Sea water surrounds and fills the small propulsion motor that this cap closes at the front, at depths to 300 m; it carries the shaft's forward bearing (4 x 9 x 4 mm), which takes the propeller's thrust of about 3 N when driving ahead. The housing behind it is 25 mm outside and 22 mm in bore, free for 6.5 mm from its front face, and three M2 screws come in through its wall 3.5 mm behind that face, at 90° (straight up), 210° and 330°; the bearing's aft face lies 6.5 mm behind the face. The motor's leads leave forward in a 3.5 mm rubber sleeve, 7 mm above the axis and 3.8 to starboard, an earthing wire needs an M2 thread 4.2 above and 6 to port, and five caps are made a year.

The bearing must sit true to the housing's bore, so the spigot that centres the cap and the bearing's seat are cut in one chucking. The spigot is 21.92 mm before coating, which leaves a close fit once both faces are hard anodised. It uses the full 6.5 mm.

The 9.05 mm seat is 4 mm deep and opens aft. Its shoulder, 4.5 mm thick, takes the thrust when driving ahead, and the shaft has a 6.5 mm hole. The coat takes 0.03 mm off the seat's diameter and leaves 9.02 mm for a 9 mm ceramic ring, which is glued in, not pressed: 0.02 mm is for the glue. A seat cut to 9.02 mm would close to 8.99 mm, and the ring wouldn't go in.

Only a 2 mm flange stands ahead of the housing, with a 1.2 mm bevel for the flow. The lead hole fits between seat and rim, with 1.7 mm of metal inside it and 1.2 outside.

The three side threads are 4 mm deep and end 2.4 mm short of the bearing. The earthing thread is blind, 4.2 mm deep. The thread, the spot under the wire's terminal and the flange's aft face are masked from the coat, which insulates: the wire earths the housing through them. It is turned from 6061, like the housing it touches, so the two do not corrode each other.

The model, in CadQuery:

```python
"""Motor cap. Z = 0 is the housing's front face; Z points aft, X to starboard and Y up."""

import cadquery as cq

BOND = 0.04  # play of a glued seat; the bearing's takes half of it
HARD_COAT = 0.03
PILOT_PLAY = 0.02
MOTOR_BOND_AT = (-6, 4.2)
BOND_TAP = 4.2
VANE_ANGLES = (90, 210, 330)
VANE_SCREW_XS = (508, 538)
HOUSING_X = 504.5
HOUSING_R = 12.5
STATOR_D = 22
MOTOR_CAP_NOSE, MOTOR_CAP_SPIGOT, MOTOR_CABLE_AT, MOTOR_CABLE_D, SHAFT_HOLE, VANE_TAPS = 2, 6.5, (3.8, 7), 3.5, 6.5, (4, 4.6)
MOTOR_SPIGOT_R = (STATOR_D - PILOT_PLAY) / 2 - HARD_COAT
WET_BEARING = (4, 9, 4)  # 684 with shields (the open one is 2.5 wide): bore, outside, width
WET_SEAT = WET_BEARING[1] + BOND / 2 + HARD_COAT  # before coating, which takes the coat's thickness off the diameter


def vane_holes(row, r, d, depth):
    """Flat-ended holes that go inward from radius r."""
    hole = (
        cq.Workplane("YZ", origin=(r, 0, VANE_SCREW_XS[row] - HOUSING_X))
        .circle(d / 2)
        .extrude(-depth)
    )
    holes = cq.Workplane("XY")
    for a in VANE_ANGLES:
        holes = holes.add(hole.rotate((0, 0, 0), (0, 0, 1), a))
    return holes.combine()


spigot, seat = MOTOR_SPIGOT_R, MOTOR_CAP_SPIGOT - WET_BEARING[2]
cap = (
    cq.Workplane("XZ")
    .polyline([
        (SHAFT_HOLE / 2, -MOTOR_CAP_NOSE),
        (HOUSING_R - 1.2, -MOTOR_CAP_NOSE),
        (HOUSING_R, 1.2 - MOTOR_CAP_NOSE),
        (HOUSING_R, 0),
        (spigot, 0),
        (spigot, MOTOR_CAP_SPIGOT - 0.4),
        (spigot - 0.4, MOTOR_CAP_SPIGOT),
        (WET_SEAT / 2 + 0.3, MOTOR_CAP_SPIGOT),
        (WET_SEAT / 2, MOTOR_CAP_SPIGOT - 0.3),
        (WET_SEAT / 2, seat),
        (SHAFT_HOLE / 2, seat),
    ])
    .close()
    .revolve(360, (0, 0, 0), (0, 1, 0))
)

cable_hole = (
    cq.Workplane("XY", origin=(0, 0, -MOTOR_CAP_NOSE))
    .center(*MOTOR_CABLE_AT)
    .circle(MOTOR_CABLE_D / 2)
    .extrude(MOTOR_CAP_SPIGOT + MOTOR_CAP_NOSE)
)
bond_hole = (
    cq.Workplane("XY", origin=(0, 0, -MOTOR_CAP_NOSE))
    .center(*MOTOR_BOND_AT)
    .circle(2 / 2)
    .extrude(BOND_TAP)
)

result = cap.cut(cable_hole).cut(vane_holes(0, spigot, 2, VANE_TAPS[0])).cut(bond_hole)
```
